Inside a robot's wrist, the cup of a strain wave gear has to drive the tool flange through a crossed roller bearing. This hub is the link. Datum: the cup's closed end, z toward the tool.

- Cup: six M4 screws come through it on a 17 mm circle, from 0°. A centring spigot, 11 mm across, stands 1.8 mm out of it.
- Two 3 mm pins on an 18.5 mm circle, at −30° and 150°, run from z −2.7 in the cup to z 13.3 in the flange and carry the torque.
- Bearing inner ring: 25 mm bore, z 3 to 11. It must be clamped between hub and flange.
- Flange: its journal enters the ring from the tool side and starts at z 8.7. One central M6 screw comes through it.
- The fixed housing round the hub has a 35.5 mm bore.

Peak torque 18 N m; tilting moment 43 N m. Greased. Make 150 a year.

The inner ring is shared. The hub has a 30 mm shoulder at z 3 and a journal of 24.992 mm that ends at z 8.5. The flange's journal starts 0.2 mm further on. Because that gap stays open, the M6 screw draws both shoulders onto the ring and clamps it.

All the threads must fit in 8.5 mm of length, so I use C45. The M6 has 6.5 mm of thread, and the M4 threads run right through. A recess 11 mm across and 2 mm deep takes the cup's spigot and centres the hub.

The pins are pressed into reamed holes, 0.02 mm under size, that go right through. At 18 N m each pin carries 18 / 0.0185 = 970 N. The cup pushes it at z −1.35 and the flange pushes back at z 11, so it tilts in the hub's hole with 970 x 12.35 = 12,000 N mm. On 3 x 8.5 mm of hole that is 6 x 12,000 / (3 x 8.5²) = 330 MPa at the hole's ends, with the screws' friction left out. Normalised C45 yields at about 305 MPa, so the bar must come quenched and tempered, which gives 430 MPa. The finished hub isn't hardened.

It is a lathe piece, drilled, tapped and reamed, and only oiled, since it runs in grease.

CAD program (FreeCAD, mm):

```python
"""Output hub. z = 0 is the wrist's centre and z runs toward the tool; the cup's closed end, the brief's datum, lies at z = 59."""

import math
import FreeCAD as App
import Part
from FreeCAD import Vector

SNUG = 0.008  # by which the journal is smaller than the bearing's bore

HUB_DOWEL = 3
# Catalogue sizes of the cup component set
CUP_WIDTH = 6
CUP_DEPTH = 18.5  # from the circular spline's seat to the cup's closed end
CUP_BOSS_PCD = 17
CUP_SCREW = 4
CUP_DOWEL_PCD = 18.5
CUP_BORE = 11
CUP_SCREWS = 6
CUP_DOWEL_ANGLE = 30  # seen from the cup
BEARING_BORE = 25
DOWEL_FIT = 0.02

TILT_DROP = 37.5
J6_SEAT = TILT_DROP + CUP_WIDTH / 2
J6_OUT = J6_SEAT + CUP_DEPTH
HUB_D = 30
HUB_T = 3
HUB_JOURNAL = 5.5
HUB_PILOT = 2
J6_BEARING = J6_OUT + HUB_T
FLANGE_SCREW = 6
EDGE = 0.2

HUB_END = J6_BEARING + HUB_JOURNAL
J6_JOURNAL = BEARING_BORE - SNUG


def bolt_circle(pcd, count, start=0):
    """Points on the cup's face; the angles run from +x toward -y."""
    angles = [math.radians(start + 360 * k / count) for k in range(count)]
    return [Vector(pcd / 2 * math.cos(a), -pcd / 2 * math.sin(a), J6_OUT) for a in angles]


def drill(spots, d):
    """Cutters for through holes; threads are plain, at their major diameter."""
    return [Part.makeCylinder(d / 2, HUB_END - J6_OUT + 2, spot - Vector(0, 0, 1)) for spot in spots]


# Lathe piece
flange = Part.makeCylinder(HUB_D / 2, HUB_T, Vector(0, 0, J6_OUT))
journal = Part.makeCylinder(J6_JOURNAL / 2, HUB_JOURNAL, Vector(0, 0, J6_BEARING))
pilot = Part.makeCylinder(CUP_BORE / 2, HUB_PILOT, Vector(0, 0, J6_OUT))
hub = flange.fuse(journal).removeSplitter().cut(pilot)

# Chamfers on the outer corners, as (radius, z)
corners = [
    (HUB_D / 2, J6_OUT),
    (HUB_D / 2, J6_BEARING),
    (J6_JOURNAL / 2, HUB_END),
    (CUP_BORE / 2, J6_OUT),
]
edges = [
    e for e in hub.Edges
    if isinstance(e.Curve, Part.Circle)
    and any(abs(e.Curve.Radius - r) < 1e-4 and abs(e.Curve.Center.z - z) < 1e-4 for r, z in corners)
]
hub = hub.makeChamfer(EDGE, edges)

# Holes
hub_cup_taps = drill(bolt_circle(CUP_BOSS_PCD, CUP_SCREWS), CUP_SCREW)
hub_dowels = drill(bolt_circle(CUP_DOWEL_PCD, 2, CUP_DOWEL_ANGLE), HUB_DOWEL - DOWEL_FIT)
hub_tap = drill([Vector(0, 0, J6_OUT)], FLANGE_SCREW)

result = hub.cut(hub_cup_taps + hub_dowels + hub_tap)
Part.show(result)
```
